- One of two identical legs of spring dividers; the other is turned over. The point is 150 mm from the pivot.
- Datum: pivot centre, x toward the tail, y outward from the tool's middle line.
- Pivot: a spool with a 4.9 mm waist at the datum and 8 mm flanges 2.44 mm apart.
- Spring: pulls inward with 24 to 69 N at (2, 6.6), through a bar 0.9 × 1.3 mm that turns there. Behind the bar the strip has a window 2.2 mm long and 2.45 mm wide.
- Post: a 2.95 mm shank swivels at (-38, 4.6), under a 6.5 mm head.
- Each leg swings from -0.4° to 30.5° off the middle line. Only the points may touch.
- Loads at the point: 20 N along the tool, 5 N square to the legs' plane. With the points shut, up to 170 N inward at the post.
- Must mark mild steel and rehone easily. Oily bench, damp hands.
- 20,000 a year.

The leg needs a hard point, a seat, a spring hook and a post hole in one flat piece. I blank it from C45 strip with a blunt nose, harden the point, then grind it sharp.

- **Thickness 2.4 mm** leaves 0.04 mm of play in the spool.
- **Width 7 mm** supports the post's head. At the 3 mm hole, 5 N sideways gives 5 × 112/(4 × 2.4²/6) = 146 MPa. Only 2 mm of metal stands beside the hole, so it is drilled and reamed, not punched.
- **Seat:** a 5 mm arc cups the waist and stops the leg sliding lengthwise.
- **Notch:** its 0.8 mm root radius lets the bar turn, since the bar's corners lie 0.79 mm from its centre. The square rear flank hooks the spring.
- **Inner edge:** straight and 1.1 mm off the middle, so the points meet first.
- **Tail:** bevelled 30°, which leaves about 0.4 mm between the tails at full swing.
- **Point:** honed to 30°, blunter than the taper behind it, for strength.

The part in CadQuery (millimetres):

```python
"""Leg."""

from math import radians, tan
import cadquery as cq

REACH, TAIL, LEG_W = 150, 10.5, 7
LEG_T = 2.4                         # ground on both faces
INNER = 1.1                         # fulcrum to inner edge
OUTER = INNER + LEG_W
POINT_ANGLE, POINT_L, KNEE_R = 15.5, 15, 30
TAPER_L, TAPER_R = 40, 200
FACET_ANGLE, APEX = 6, 1.5          # flank and faces taper toward an apex so far beyond the point
TIP_ANGLE = 30                      # the point itself is honed blunter, both ways
TAIL_ANGLE, TAIL_END, CORNER_R = 30, 1.7, 0.5
SEAT_D = 5
NOTCH_X, NOTCH_DEPTH, NOTCH_R = 2, 2.3, 0.8
RAMP_ANGLE = 25                     # the notch's front flank from square; its square rear flank hooks the bow
POST_AT = (-38, INNER + LEG_W / 2)
POST_HOLE = 3
NOTCH_AT = (NOTCH_X, OUTER - NOTCH_DEPTH + NOTCH_R)  # centre of the notch's root


def leg_outline():
    """Corners as (x, y, radius), from the point along the inner edge and back along the outer."""
    heel = OUTER - TAIL_END
    root = NOTCH_AT[1] - NOTCH_R / tan(radians(RAMP_ANGLE / 2))
    hook = NOTCH_X + NOTCH_R
    return [(-REACH - APEX, INNER, 0), (TAIL - (heel - INNER) / tan(radians(TAIL_ANGLE)), INNER, 0),
            (TAIL, heel, CORNER_R), (TAIL, OUTER, CORNER_R),
            (hook, OUTER, CORNER_R), (hook, root, NOTCH_R), (hook - (OUTER - root) * tan(radians(RAMP_ANGLE)), OUTER, CORNER_R),
            (TAPER_L - REACH, OUTER, TAPER_R),
            (POINT_L - REACH, INNER + (POINT_L + APEX) * tan(radians(POINT_ANGLE)), KNEE_R)]


def bevel(plane, x, y, angle, side, depth):
    """Cutter for the stock beyond a line through (x, y), sloping away from the x axis toward the tail."""
    before, after = 5, 20
    slope = side * tan(radians(angle))
    return (
        cq.Workplane(plane)
        .workplane(offset=-depth / 2)
        .polyline([(x - before, y - before * slope), (x + after, y + after * slope), (x - before, y + after * slope)])
        .close()
        .extrude(depth)
    )


corners = [corner[:2] for corner in leg_outline()]
outline = cq.Sketch().polygon(corners + corners[:1])
for x, y, radius in leg_outline():
    if radius:
        outline = outline.reset().vertices(cq.selectors.NearestToPointSelector((x, y, 0))).fillet(radius)
outline = outline.reset()

leg = cq.Workplane("XY", origin=(0, 0, -LEG_T / 2)).placeSketch(outline).extrude(LEG_T)

holes = cq.Workplane("XY", origin=(0, 0, -LEG_T))
leg = leg.cut(holes.circle(SEAT_D / 2).extrude(2 * LEG_T))
leg = leg.cut(holes.center(*POST_AT).circle(POST_HOLE / 2).extrude(2 * LEG_T))

leg = leg.cut(bevel("XY", -REACH, INNER, TIP_ANGLE, 1, 2 * LEG_T))
for x, angle in ((-REACH - APEX, FACET_ANGLE), (-REACH, TIP_ANGLE / 2)):
    for side in (1, -1):
        leg = leg.cut(bevel("XZ", x, 0, angle, side, 4 * OUTER))

result = leg
```
